Slides enter a stainer from above, between two slowly turning screws. A rail guards the front screw's outer side and closes the body above the waste tank. y is from the body's rear edge, z from the bench, x from its middle.

- The front screw is 32 mm in diameter, at y = 334 mm, z = 123 mm.
- Slides need free space from above as far as y = 322 mm.
- The side walls are 434 mm apart, with their tops at z = 156 mm and front edges at y = 372 mm.
- Two supports, at x = -82 and 151 mm, have a square corner at y = 366 mm, z = 152 mm. Each has a pilot for a 2.9 mm screw with a 5.6 mm head, at z = 100 mm.
- An 8 mm plate on the side wall at x = -217 mm has the same square corner, but 0.2 mm lower.
- Tank, drawer and a tipping panel reach up to z = 87 mm.
- Hands rest on the rail, and stain splashes it.
- We make 400 machines a year.

Both supports end in a square corner, and an angle section with a square inside corner sits down on them. Folded 2 mm sheet would ride on its bend radius. So I saw the rail from 6063 angle, drill two holes and anodise it against stain. Its 64 x 28 mm is not a stock size, so both legs are trimmed from a larger angle with 2 mm walls, such as 80 x 40 mm.

The upright leg is 64 mm high, from 90 to 154 mm. That hides the whole front screw and stays 3 mm above the tank. The top leg is 28 mm deep. It reaches back to y = 340 mm, over the front 10 mm of the screw, and leaves 18 mm to the slides.

The top leg rests on the supports, so the weight of a hand does not hang on the screws. The long end beyond x = -82 mm can sink only 0.2 mm before the plate on the side wall bears it. Both legs are 2 mm thick, and the top leg's two upper edges are rounded to 0.8 mm for the hands. The upright leg's lower front edge is rounded to 0.8 mm too. Left sharp, it would wait 3 mm above the tank, where fingers reach to pull it.

At 433 mm long it has 0.5 mm free at each end. The 4 mm holes give the 2.9 mm screws 1.1 mm of play to line it up, and the heads still cover them.

The part in CadQuery (millimetres):

```python
"""Front rail."""

import cadquery as cq

INNER = 217
PARTITION_X = (151, -82)
RAIL_Y, RAIL_Z, RAIL_T, RAIL_SCREW_Z = (340, 368), (90, 154), 2, 100
CLEAR = {2.9: 3.4, 3: 3.4, 3.5: 4, 4: 4.5, 4.2: 4.8}


def holes(points, d, depth):
    """Cutters that run from the rail's front face along -Y."""
    return (
        cq.Workplane("XZ", origin=(0, RAIL_Y[1], 0))
        .pushPoints(points)
        .circle(d / 2)
        .extrude(depth)
    )


rail = (
    cq.Workplane("YZ")
    .polyline([
        (RAIL_Y[0], RAIL_Z[1]),
        (RAIL_Y[0], RAIL_Z[1] - RAIL_T),
        (RAIL_Y[1] - RAIL_T, RAIL_Z[1] - RAIL_T),
        (RAIL_Y[1] - RAIL_T, RAIL_Z[0]),
        (RAIL_Y[1], RAIL_Z[0]),
        (RAIL_Y[1], RAIL_Z[1]),
    ])
    .close()
    .extrude(INNER - 0.5, both=True)
    .edges("|X")
    .edges(">Z or >Y")  # the two upper edges and the lower front one, which hands meet
    .fillet(0.8)
    .cut(holes([(x, RAIL_SCREW_Z) for x in PARTITION_X], CLEAR[3.5], RAIL_T))
)

result = rail
```
